This board closes a TV stand's case from below and ties it to the base; a dragged foot can pull one base bolt with 625 N, and 10,000 are needed a year. Positions are (x right, y rear) from the case's middle: end panels, 437 mm deep with outer faces at x ±749.5, need cam bolts (thread 6x8 mm) at x ±739, y −134.5, −6.5, 121.5; dividers at x ±287.5 take 5 mm screws at y −134.5, 121.5; all four have 6 mm dowels, 8 mm proud, at y −166.5, 153.5; and a 3 mm back, 1,474 mm wide, reaches 5.5 mm down at y 207. Underneath are 38 mm rails with M6x55 bolts, on 2 mm washers, at x ±578, ±610, y ±128, 38 mm aprons with 4x55 screws at x 0, ±450, y ±199.5, and 3 mm leg plates with 4x16 screws, 64 mm square about x ±287.5, y −6.5.

The base bolts decide the thickness. Each needs a threaded insert 15 mm long, in a hole 16 mm deep; a 22 mm MDF board leaves 6 mm above it, so the cupboard floor stays whole. I estimate that such an insert holds 1.4 kN against the 625 N pull, to be tested.

The board is sawn, then routed and bored from both faces. From above come the cam bolt pilots, the dowel holes and a 4 x 6 mm groove with round ends for the back. From below come the insert holes, the apron and plate pilots, and countersunk 5.5 mm through holes for the divider screws, whose heads stay out of sight.

The lower ends are rounded 20 mm. The outer holes from above are 9 mm deep, so at least 5.7 mm of board remains between them and the round.

The part in CadQuery (millimetres):

```python
"""Bottom."""

import cadquery as cq

WIDTH = 1499
DEPTH = 457
CORNER_R = 20
BAY_W = 560
DECK_T = 22
SIDE_T, DIVIDER_T = 18, 15
BACK_T, BACK_INSET, BACK_LAP = 3, 10, 5.5
GROOVE_W, GROOVE_DEPTH = 4, 6
DOOR_T, DOOR_GAP = 18, 2
BASE_D, APRON_L, APRON_H = 427, 1100, 38
APRON_T = 22
LEG_T = 25
RAIL_OFFSET = 44  # from the apron's end to the middle of the cross rail
CAM_AXIS = 7.5
CAM_ROW = (-128, 0, 128)
CAM_THREAD_L = 8
CAM_PILOT = 5
CASE_DOWEL_D = 6
DOWEL_IN_DECK = 8
DOWEL_ROW = (-160, 160)
HOLE_SPARE = 1  # depth under a dowel, insert or screw
SYSTEM_PITCH = 32
BOLT_PITCH = 256
INSERT_L = 15
INSERT_PILOT = 8.5
PLATE_H = 3
PLATE_PITCH = 64
FITTING_SCREW_L, APRON_SCREW_L = 16, 55
SCREW_PILOT = 2.8
DIVIDER_SCREW_D, DIVIDER_SCREW_CLEAR = 5, 5.5
APRON_SCREWS = (-450, 0, 450)
DIVIDER_SCREWS = CAM_ROW[::2]
CASE_D = DEPTH - DOOR_T - DOOR_GAP
INNER_W = WIDTH - 2 * SIDE_T
BACK_W = INNER_W + 2 * BACK_LAP
BACK_Y, GROOVE_L = CASE_D / 2 - BACK_INSET - BACK_T / 2, BACK_W + GROOVE_W + 1
INNER_D = CASE_D - BACK_INSET - BACK_T
INNER_Y = (INNER_D - CASE_D) / 2
END_X, DIVIDER_X = INNER_W / 2 + CAM_AXIS, (BAY_W + DIVIDER_T) / 2  # rows of fixings
RAIL_L, RAIL_X = BASE_D - 2 * LEG_T, APRON_L / 2 + RAIL_OFFSET
BOTH = (-1, 1)


def pair(pitch, middle=0):
    return middle - pitch / 2, middle + pitch / 2


def deck_rows(rows, row):
    return [(side * x, INNER_Y + y) for x in rows for side in BOTH for y in row]


def from_below(points):
    """The points as seen on the underside, where y is reversed."""
    return [(x, -y) for x, y in points]


DECK_DOWELS = deck_rows([END_X, DIVIDER_X], DOWEL_ROW)
BOTTOM_BOLTS = deck_rows([END_X], CAM_ROW)
DIVIDER_FIXING = deck_rows([DIVIDER_X], DIVIDER_SCREWS)
APRON_FIXING = [(x, y) for y in pair(RAIL_L + APRON_T) for x in APRON_SCREWS]
RAIL_FIXING = [(x, y) for s in BOTH for x in pair(SYSTEM_PITCH, s * RAIL_X) for y in pair(BOLT_PITCH)]
PLATE_FIXING = deck_rows(pair(PLATE_PITCH, DIVIDER_X), pair(PLATE_PITCH))

top = cq.Workplane("XY")
underside = cq.Workplane(cq.Plane(origin=(0, 0, -DECK_T), xDir=(1, 0, 0), normal=(0, 0, -1)))

deck = (
    cq.Workplane("XY", origin=(0, 0, -DECK_T))
    .box(WIDTH, CASE_D, DECK_T, centered=(True, True, False))
    .edges("|Y")
    .edges("<Z")
    .fillet(CORNER_R)
)

# back groove
deck = (
    deck.copyWorkplane(top)
    .center(0, BACK_Y)
    .slot2D(GROOVE_L, GROOVE_W)
    .cutBlind(-GROOVE_DEPTH)
)

# dowel holes and cam bolt pilots
deck = deck.copyWorkplane(top).pushPoints(DECK_DOWELS).hole(CASE_DOWEL_D, DOWEL_IN_DECK + HOLE_SPARE)
deck = deck.copyWorkplane(top).pushPoints(BOTTOM_BOLTS).hole(CAM_PILOT, CAM_THREAD_L + HOLE_SPARE)

# divider screw holes
deck = (
    deck.copyWorkplane(underside)
    .pushPoints(from_below(DIVIDER_FIXING))
    .cskHole(DIVIDER_SCREW_CLEAR, 2 * DIVIDER_SCREW_D, 90, DECK_T)
)

# apron screw pilots
deck = (
    deck.copyWorkplane(underside)
    .pushPoints(from_below(APRON_FIXING))
    .hole(SCREW_PILOT, APRON_SCREW_L - APRON_H + HOLE_SPARE)
)

# plate screw pilots
deck = (
    deck.copyWorkplane(underside)
    .pushPoints(from_below(PLATE_FIXING))
    .hole(SCREW_PILOT, FITTING_SCREW_L - PLATE_H + HOLE_SPARE)
)

# insert holes
deck = (
    deck.copyWorkplane(underside)
    .pushPoints(from_below(RAIL_FIXING))
    .hole(INSERT_PILOT, INSERT_L + HOLE_SPARE)
)

result = deck
```
